- Covers the nose of a spraying quadcopter: electronics, plugs and two positioning antennas, which need a clear view of the sky.
- Measured from the machine's middle, y forward, z above ground:
  - antennas at x ±147, y 358, with 27 mm heads that end at z 828;
  - electronics box, 232 x 88, at y 403, up to z 740;
  - frame top at z 724; tank behind y 287;
  - arm roots, 56 mm in diameter, leave level at z 694 through x ±268, y 371, at 37.5° to the side. They carry 6 mm foam pads;
  - two M4 nuts on tabs near x ±147, y 435, z 728, which face outward at 45°.
- It comes off often for service, upward.
- Downwash, sun, spray and hosing. 200 a year.

Radio has to pass through it, and 200 a year is too few for a large injection mould. So it is formed from ABS sheet over a single tool, to a wall of 2 mm, then trimmed. The sheet starts at 4 mm: clamped in a frame of 630 x 300 mm, 0.19 m² of it has to stretch to about 0.36 m², 0.25 on the tool and 0.11 round it, and a 2 mm sheet would end near 1 mm. Bare ABS turns brittle in the sun, so the sheet is bought with a co-extruded layer of ASA, 0.4 of its 4 mm, which is formed facing outward. Stretched with the rest, about 0.2 mm of it is left to shield the ABS, and radio passes through it as well. Walls lean by 3° and corners have a 22 mm radius, so that the sheet comes off the tool without thinning too much.

The antennas stand higher than all else at the nose. A high roof everywhere would only catch the downwash, so two round horns rise to z = 838 and leave 8 mm above the heads. The roof between them is domed, which sheds water and stiffens the sheet.

Toward the tank a wall comes down to z = 742, just above the frame, and keeps most splashes from a careless filling out.

Notches 64 mm wide straddle the arm roots and squeeze the foam from 6 to 4 mm. They locate the canopy and stop its rattle, so two M4 screws are enough to hold it.

The model, in FreeCAD:

```python
"""Front canopy."""

import math

import FreeCAD as App
import Part
from FreeCAD import Vector

ARM_Z, HINGE_X, HINGE_Y, ARM_ANGLE = 694, 268, 371, 37.5
BOX_H = 60
FRAME_UNDER = ARM_Z - BOX_H / 2
RAIL_X = 205
BEAM_SCREW_X = 147
SHELL_T, SHELL_DRAFT = 2, 3  # the wall as formed, from 4 mm ABS sheet with a layer of ASA outside
CANOPY_OPEN, CANOPY_CORNER, CANOPY_EDGE = 292, 22, 8  # the edge toward the tank; radii
FRONT_RIM, FRONT_NOSE = 642, 485
FRONT_PLAN, FRONT_APRON = [(126, 463), (216, 372), (264, 310), (237, 283)], 742  # the wall toward the tank ends at this height, above the frame
FRONT_ROOF = [(260, (811, 809, 802, 789, 772, 750, 731, 716)), (345, (821, 818, 807, 788, 771, 750, 731, 716)), (410, (810, 807, 797, 783, 770, 750, 731, 716)),
              (460, (791, 789, 783, 776, 767, 749, 731, 716)), (500, (772, 771, 769, 766, 761, 747, 730, 716))]  # (distance from the middle, heights)
FRONT_ROOF_X = (0, 45, 90, 125, 165, 215, 260, 300)
HORN_AT, HORN_TOP, HORN_D, HORN_TAPER = (BEAM_SCREW_X, 358), 838, 35, 12
ARM_NOTCH, NOTCH_SPAN = 64, (-62, -22)
FRONT_SCREW = (35, 728)
TRAY_T = 3
TRAY_R = 3
SIDES = (1, -1)
CLEAR = {3: 3.2, 4: 4.3, 5: 5.3, 6: 6.4}
Z = Vector(0, 0, 1)


def arm_frame(sx, sy):
    angle = math.degrees(math.atan2(sy * math.tan(math.radians(ARM_ANGLE)), sx))
    return App.Placement(Vector(sx * HINGE_X, sy * HINGE_Y, ARM_Z), App.Rotation(Z, angle))


def canopy_corners(plan, nose):
    """The centre of each rounded corner of a canopy's plan, with the normals where its arc begins and ends."""
    points = [Vector(x, y, 0) for x, y in plan]
    ways = [(b - a).normalize() for a, b in zip(points, points[1:])] + [Vector(-1, 0, 0)]
    normals = [Vector(-way.y, way.x, 0) for way in ways]

    # the corner between the nose's arc and the first straight wall
    rise = nose - plan[0][1]
    radius = (plan[0][0] ** 2 + rise ** 2) / (2 * rise)
    middle = Vector(0, nose - radius, 0)
    out = (points[0] - middle).dot(normals[0]) - CANOPY_CORNER
    centre = middle + normals[0] * out - ways[0] * math.sqrt((radius - CANOPY_CORNER) ** 2 - out ** 2)
    right = [(centre, (centre - middle).normalize(), normals[0])]

    for point, a, b in zip(points[1:], normals, normals[1:]):
        right.append((point - (a + b) * (CANOPY_CORNER / (1 + a.dot(b))), a, b))
    left = [tuple(Vector(-v.x, v.y, 0) for v in (c, b, a)) for c, a, b in reversed(right)]
    return left + right


def canopy_outline(plan, nose, z, inset):
    """The outline of a canopy's walls at height z, inset from its plan."""
    r = CANOPY_CORNER - inset
    up = Vector(0, 0, z)
    corners = canopy_corners(plan, nose)
    edges = []
    for i, (c, a, b) in enumerate(corners):
        end = c + b * r + up
        edges.append(Part.Arc(c + a * r + up, c + (a + b).normalize() * r + up, end).toShape())
        following = corners[(i + 1) % len(corners)]
        start = following[0] + following[1] * r + up
        if i == len(plan) - 1:
            edges.append(Part.Arc(end, Vector(0, nose - inset, z), start).toShape())
        else:
            edges.append(Part.makeLine(end, start))
    return Part.Wire(edges)


def canopy_walls(plan, nose, rim, wall):
    """The drafted walls of a canopy, less a wall's thickness, as a tall solid."""
    height = 205
    base = canopy_outline(plan, nose, rim, wall)
    top = canopy_outline(plan, nose, rim + height, wall + height * math.tan(math.radians(SHELL_DRAFT)))
    return Part.makeLoft([base, top], True, True)


def front_canopy_body(wall=0):
    """The front canopy as a solid, or with a wall the tool that it is formed over. Its nose points to +y."""
    crests = []
    for y, heights in FRONT_ROOF:
        half = [Vector(x, y, z - 1.06 * wall) for x, z in zip(FRONT_ROOF_X, heights)]
        crest = [*[Vector(-p.x, y, p.z) for p in half[:0:-1]], *half]
        foot = [crest[-1], Vector(crest[-1].x, y, FRONT_RIM - 20), Vector(crest[0].x, y, FRONT_RIM - 20), crest[0]]
        spline = Part.BSplineCurve()
        spline.interpolate(Points=crest, Parameters=[p.x for p in crest])
        crests.append(Part.Wire([spline.toShape(), *(Part.makeLine(a, b) for a, b in zip(foot, foot[1:]))]))
    roof = Part.makeLoft(crests, True, False, False, 8)

    body = canopy_walls(FRONT_PLAN, FRONT_NOSE, FRONT_RIM, wall).common(roof).removeSplitter()
    top_face = max(body.Faces, key=lambda f: f.CenterOfMass.z)
    body = body.makeFillet(CANOPY_EDGE - wall, top_face.Edges)

    horns = []
    for side in SIDES:
        foot = HORN_D / 2 - wall + 90 * math.tan(math.radians(HORN_TAPER))
        horn = Part.makeCone(foot, HORN_D / 2 - wall, 90 - wall, Vector(side * HORN_AT[0], HORN_AT[1], HORN_TOP - 90))
        horns.append(horn.makeFillet(6 - wall, [e for e in horn.Edges if e.CenterOfMass.z > HORN_TOP - wall - 1]))
    body = body.fuse(horns).removeSplitter()

    # where the horns meet the roof
    roots = [e for e in body.Edges
             if e.CenterOfMass.z < HORN_TOP - 20 and not isinstance(e.Curve, (Part.Line, Part.LineSegment))
             and math.hypot(abs(e.CenterOfMass.x) - HORN_AT[0], e.CenterOfMass.y - HORN_AT[1]) < HORN_D]
    return body.makeFillet(8 + wall, roots)


def shell_of(body):
    return body().cut(body(SHELL_T))


def canopy_openings(rim, up_to):
    """What opens the canopy toward the tank, and notches it for the two arm roots."""
    tools = [Part.makeBox(4 * RAIL_X, CANOPY_OPEN, up_to - rim + 1, Vector(-2 * RAIL_X, 0, rim - 1))]
    x, r, low = NOTCH_SPAN[0], ARM_NOTCH / 2, -(ARM_Z - rim + 5)
    arch = Part.Arc(Vector(x, -r, 0), Vector(x, 0, r), Vector(x, r, 0)).toShape()
    legs = Part.makePolygon([Vector(x, r, 0), Vector(x, r, low), Vector(x, -r, low), Vector(x, -r, 0)])
    notch = Part.Face(Part.Wire([arch, *legs.Edges])).extrude(Vector(NOTCH_SPAN[1] - NOTCH_SPAN[0], 0, 0))
    for side in SIDES:
        tools.append(notch.transformed(arm_frame(side, 1).toMatrix()))
    return tools


def canopy_screw(point, normal, rim, sheet, screw_z):
    """Where the screw of a tray's tab goes through a canopy's wall, on its outside, and the wall's normal there."""
    draft, reach = math.radians(SHELL_DRAFT), TRAY_T + TRAY_R
    axis_z = sheet + reach  # of the tab's bend
    z = axis_z + (screw_z - axis_z) * math.cos(draft) + (reach + SHELL_T) * math.sin(draft)
    place = point - normal * ((z - rim) * math.tan(draft)) + Z * z
    return place, normal * math.cos(draft) + Z * math.sin(draft)


CHEEK = (Vector(*FRONT_PLAN[1], 0) - Vector(*FRONT_PLAN[0], 0)).normalize()

tools = canopy_openings(FRONT_RIM, FRONT_APRON)
for side in SIDES:
    p = Vector(*FRONT_PLAN[0], 0) + CHEEK * FRONT_SCREW[0]
    place, out = canopy_screw(Vector(side * p.x, p.y, 0), Vector(-side * CHEEK.y, CHEEK.x, 0), FRONT_RIM, FRAME_UNDER - TRAY_T, FRONT_SCREW[1])
    tools.append(Part.makeCylinder(CLEAR[4] / 2, 2 * SHELL_T, place + out, out * -1))

canopy = shell_of(front_canopy_body)
for tool in tools:
    canopy = canopy.cut(tool)

result = canopy.removeSplitter()
Part.show(result)
```
